Six quarter-turn locks hold our cabinet doors. This is the body that sits in the door and carries the lock's spindle. Depths are measured inward from the door's outer face.

- The door is 1.5 mm sheet. Its hole is 22.5 mm round, cut to 20.2 mm by four flats.
- The spindle's head is 15.8 mm across and must seat 4 mm deep, with its top 4 mm proud of the door. The shaft behind is 11.85 mm and carries an O-ring, 12.5 mm outside, that seals and gives friction.
- A cam on the spindle, 16 mm wide and 4 mm thick, starts 22 mm deep. The body must stop it at both ends of its 90°, against a hand's 2 N m.
- Locked cams point left, up or down, and some turn clockwise, others counterclockwise. One body has to suit all.

Behind the door, foam begins 22 mm from the axis. Indoors, IP42; 720 a year.

One body fits every lock because its shank has four flats, 20 mm across. It goes into the door at any quarter turn, and its stops turn with it.

The body is turned from 6061 aluminium, milled for flats and stops, and finished in black powder on the outside of its head alone. Well, bore and shank are masked: a coat of 0.08 mm would take 0.16 mm from the bore, where the spindle has 0.15 mm of play, and would bind the nut.

A 31 mm head, 5 mm high, covers the hole. The shank is threaded M22 × 1.5 for a nut behind the door. A relief from 1.2 to 3.7 mm gives the thread a clean start, and leaves the flats engaged in most of the sheet.

The 16 mm well is 4 mm deep in the door and seats the spindle's head. The 12 mm bore squeezes the O-ring, and a 0.9 mm chamfer at its mouth keeps the ring from being cut.

The last 2.5 mm of the shank are milled away except for two walls at right angles, each 8 mm from the axis. The cam's flank meets one at each end of its turn, over 2.3 mm of its thickness.

CAD program (build123d, mm):

```python
"""Lock housing. z = 0 is the door's outer face and z points outward, so depths in the door are negative."""

from build123d import *

SHEET = 2
DOOR_Y = -20
LOCK_HEAD = 31
LOCK_THREAD = 22
LOCK_FLATS = 20
LOCK_BORE = 12
LOCK_GRIP = SHEET - DOOR_Y  # from the door's face to the back of the frame
LOCK_HEAD_H = 5
LOCK_WELL = 16
LOCK_RELIEF = (19.7, (-3.7, -1.2))
LOCK_SEAT, LOCK_LEAD, LOCK_STOP_H, LOCK_STOP_R = -4, 0.9, 2.5, 5
LOCK_END = 0.2 - LOCK_GRIP - LOCK_STOP_H
CAM_W = 16
UP = (Align.CENTER, Align.CENTER, Align.MIN)
CUT = Mode.SUBTRACT


def boss(d, zs, at=((0, 0),), mode=Mode.ADD):
    with Locations(*[(x, y, min(zs)) for x, y in at]):
        Cylinder(d / 2, abs(zs[1] - zs[0]), align=UP, mode=mode)


def drill(d, zs, at=((0, 0),)):
    boss(d, zs, at, CUT)


def pad(w, h, r, zs, mode=Mode.ADD, at=((0, 0),)):
    """A rectangle with round corners, extruded between two z."""
    with BuildSketch(Plane.XY.offset(min(zs))) as outline:
        with Locations(*at):
            RectangleRounded(w, h, r)
    extrude(outline.sketch, abs(zs[1] - zs[0]), mode=mode)


def groove(root, zs, outside):
    revolve(profile(Plane.XZ, [(root / 2, zs[0]), (outside / 2, zs[0]), (outside / 2, zs[1]), (root / 2, zs[1])]), mode=CUT)


def rims(part, *places):
    """The round edges about the z axis with these diameters and heights."""
    return [e for e in part.edges().filter_by(GeomType.CIRCLE) for d, z in places if abs(2 * e.radius - d) + (e.arc_center - Vector(0, 0, z)).length < 1e-3]


def profile(plane, points, r=0):
    """A closed outline on a plane, its corners rounded by r."""
    area = sum(a[0] * b[1] - b[0] * a[1] for a, b in zip(points, points[1:] + points[:1]))
    with BuildSketch(plane) as outline:
        Polygon(*(points if area > 0 else points[::-1]), align=None)
        if r:
            fillet(outline.vertices(), r)
    return outline.sketch


with BuildPart() as p:
    boss(LOCK_HEAD, (0, LOCK_HEAD_H))
    fillet(p.edges().sort_by(Axis.Z)[-1], 3)
    boss(LOCK_THREAD, (LOCK_END, 0))  # M22 x 1.5
    groove(*LOCK_RELIEF, LOCK_HEAD)
    drill(LOCK_WELL, (LOCK_SEAT, LOCK_HEAD_H))
    drill(LOCK_BORE, (LOCK_END, 0))
    chamfer(rims(p, (LOCK_THREAD, LOCK_END), (LOCK_BORE, LOCK_SEAT)), LOCK_LEAD)  # lead-ins for the nut and the O-ring
    with BuildSketch():
        Circle(LOCK_HEAD)
        Rectangle(LOCK_FLATS, LOCK_FLATS, mode=CUT)
    extrude(amount=LOCK_END, mode=CUT)
    pad(2 * CAM_W, 2 * CAM_W, LOCK_STOP_R, (LOCK_END, LOCK_END + LOCK_STOP_H), CUT, [(CAM_W / 2, CAM_W / 2)])  # leaves the cam's two stops

result = p.part
```
